- Datum: motor mounting face, z = 0, rearward positive. Distances in mm.
- Coupling: Ø22 h6 from −57 to −7; key 6 × 6 × 40, starting 2.5 from the tip; M6 × 22 in the end.
- Seal lip: Ø25, around z = 1.5.
- Bearings: bore 25, from 6.2 to 21.2, held both ways, with a 1.2 mm snap ring in front; bore 20, from 109 to 123.
- Rotor core with end rings: bore 36, from 36 to 90, pushed on from the front. A tab 5.95 wide and 2 deep must line up with the coupling key.
- Encoder: 1:10 taper, Ø9 at 132, ending at 142, drawn on by an M4 screw.
- Loads: 490 N across at −34.5, 100 N along, 15 N·m, 2,500 rpm, both directions.
- Yearly need: 20,000.

Bending peaks at the front bearing: 490 N × 48.2 mm = 23.6 N·m, or 15 MPa on Ø25. Plain C45 is ample, so the shaft is turned from bar without hardening.

Diameters rise from both ends to a Ø40 collar at z = 90 to 94, the stop for the rotor core. Shoulders of Ø31 and Ø26 stop the bearings. The core seat is Ø36.04, a light press.

Seats, seal track and encoder taper are ground between centres, so they share one axis. The centres bear in 60° countersinks at the mouths of both tapped holes, Ø9 at the coupling end and Ø6 at the encoder end; plain 0.3 mm chamfers at 90° would leave them only the thread's edge to run on. Reliefs 0.25 mm deep let the wheel run out at the ground shoulders. The bearing journals are k5, so the turning rings stay tight.

Both keyways lie on the same side and are milled in one setting, which lines up rotor and key. A Ø23.9 groove takes the snap ring; it too carries about 15 MPa, before its notch effect. The seal track stays unhardened, so it will wear in time.

The model, in build123d:

```python
"""Shaft."""

from functools import cache
from math import radians, tan
from build123d import *

OUTPUT_D, TIP_AT, OUTPUT_SHOULDER_AT = 22, -57, -7
OUTPUT_PLAY, KEY_PRESS = 0.005, 0.03  # h6 and P9
KEY_W, KEY_L, KEY_DEPTH, KEY_FROM_TIP = 6, 40, 3.5, 2.5
TIP_THREAD = (6, 22)  # diameter and depth
DRAFT = 1.5
LEAD_IN = 0.5
RAMP_L = 1
PITCH = {2.5: 0.45, 3: 0.5, 4: 0.7, 6: 1}
CENTRE_D = {4: 6, 6: 9}  # mouths of the 60 degree centre seats, by thread
CORE_AT = 38
CORE_L = 50
ROTOR_BORE = 36
ROTOR_PRESS = 0.04
TAB_DEPTH = 2
RING_T = 2
FRONT_BEARING, FRONT_BEARING_AT = (25, 52, 15), 6.2  # 6205
REAR_BEARING, REAR_BEARING_AT = (20, 47, 14), 109  # 6204
JOURNAL_PRESS, SEAT_PLAY = 0.005, 0.02  # k5, and the snap ring's end play
FRONT_SHOULDER_D, SHAFT_COLLAR_D, SHAFT_COLLAR_L, REAR_SHOULDER_D = 31, 40, 4, 26
SNAP_T, SNAP_GROOVE_D, SNAP_GROOVE_W, RELIEF = 1.2, 23.9, 1.3, 0.25  # DIN 471
STUB_D, STUB_FROM_AT, STUB_END_AT, STUB_THREAD = 9, 125, 142, (4, 9)
TAPER_L = 10
KEEPER_AT = FRONT_BEARING_AT + FRONT_BEARING[2]
SEAT_FROM_AT, SEAT_TO_AT = CORE_AT - RING_T - RAMP_L, CORE_AT + CORE_L + RING_T
KEY_AT = TIP_AT + KEY_FROM_TIP + KEY_L / 2


def lean(length, angle=DRAFT):
    return length * tan(radians(angle))


def outline(corners, plane=Plane.XZ):
    """A sketch through corners (u, v) or (u, v, radius); on the usual plane they are (r, z), for a revolve."""
    with BuildSketch(plane) as sketch:
        with BuildLine():
            area = sum(a[0] * b[1] - a[1] * b[0] for a, b in zip(corners, [*corners[1:], corners[0]]))
            Polyline(*[c[:2] for c in corners[::1 if area > 0 else -1]], close=True)
        make_face()
        for u, v, radius in (c for c in corners if len(c) == 3):
            fillet(sketch.vertices().sort_by_distance((u, v, 0))[0], radius)
    return sketch.sketch


def forward(z):
    """A plane at z that faces the shaft end; its y is the piece's -y."""
    return Plane((0, 0, z), x_dir=(1, 0, 0), z_dir=(0, 0, -1))


def drill_depth(d, depth):
    """To the point of the 140 degree tap drill, two pitches and its cone past the thread."""
    return round(depth + 2 * PITCH[d] + lean((d - PITCH[d]) / 2, 20), 1)


@cache
def tapped_hole(d, depth):
    """A blind thread with its centre seat and tap drill, from z = 0 down."""
    r, core, point = d / 2, (d - PITCH[d]) / 2, drill_depth(d, depth)
    with BuildPart() as hole:
        revolve(outline([(0, 0), (CENTRE_D[d] / 2, 0), (r, -lean(CENTRE_D[d] / 2 - r, 60)), (r, -depth), (core, -depth), (core, lean(core, 20) - point), (0, -point)]), Axis.Z)
    return hole.part


FRONT_JOURNAL, REAR_JOURNAL, CORE_SEAT = FRONT_BEARING[0] + JOURNAL_PRESS, REAR_BEARING[0] + JOURNAL_PRESS, ROTOR_BORE + ROTOR_PRESS
SHAFT_FRONT = [(OUTPUT_D - OUTPUT_PLAY, TIP_AT, RAMP_L), (FRONT_JOURNAL, OUTPUT_SHOULDER_AT, RAMP_L), (FRONT_SHOULDER_D, KEEPER_AT, LEAD_IN), (CORE_SEAT, SEAT_FROM_AT, RAMP_L), (SHAFT_COLLAR_D, SEAT_TO_AT, LEAD_IN)]
SHAFT_REAR = [(STUB_D, STUB_END_AT, TAPER_L), (REAR_JOURNAL, STUB_FROM_AT, RAMP_L), (REAR_SHOULDER_D, REAR_BEARING_AT, LEAD_IN), (SHAFT_COLLAR_D, SEAT_TO_AT + SHAFT_COLLAR_L, LEAD_IN)]
SHAFT_GROOVES = [(SNAP_GROOVE_D, FRONT_BEARING_AT - SNAP_T - SEAT_PLAY), (FRONT_BEARING[0] - 2 * RELIEF, KEEPER_AT - SNAP_GROOVE_W),
                 (ROTOR_BORE - 2 * RELIEF, SEAT_TO_AT - SNAP_GROOVE_W), (REAR_BEARING[0] - 2 * RELIEF, REAR_BEARING_AT)]
KEYWAYS = [(KEY_W - KEY_PRESS, OUTPUT_D / 2 - KEY_DEPTH, KEY_AT - (KEY_L - KEY_W) / 2, KEY_AT + (KEY_L - KEY_W) / 2),
           (KEY_W, ROTOR_BORE / 2 - TAB_DEPTH - 0.2, SEAT_FROM_AT - KEY_W / 2, CORE_AT + CORE_L)]

front = [c for d, z, ramp in SHAFT_FRONT for c in ((d / 2 - LEAD_IN, z), (d / 2, z + ramp))]
rear = [c for d, z, ramp in SHAFT_REAR for c in ((d / 2 - LEAD_IN, z), (d / 2, z - ramp))]
for side in (front, rear):
    for k in range(len(side) - 2, 0, -2):
        side[k:k] = [(side[k - 1][0], side[k][1])]
with BuildPart() as shaft:
    revolve(outline([(0, TIP_AT), *front, *rear[::-1], (0, STUB_END_AT)]), Axis.Z)
    for d, z in SHAFT_GROOVES:
        revolve(outline([(d / 2, z), (d, z), (d, z + SNAP_GROOVE_W), (d / 2, z + SNAP_GROOVE_W)]), Axis.Z, mode=Mode.SUBTRACT)
    for width, floor, start, end in KEYWAYS:
        with BuildSketch(Plane.YZ.offset(floor)):
            SlotCenterPoint((0, (start + end) / 2), (0, end), width)
        extrude(amount=SHAFT_COLLAR_D, mode=Mode.SUBTRACT)
    with Locations(forward(TIP_AT)):
        add(tapped_hole(*TIP_THREAD), mode=Mode.SUBTRACT)
    with Locations((0, 0, STUB_END_AT)):
        add(tapped_hole(*STUB_THREAD), mode=Mode.SUBTRACT)

result = shaft.part
```
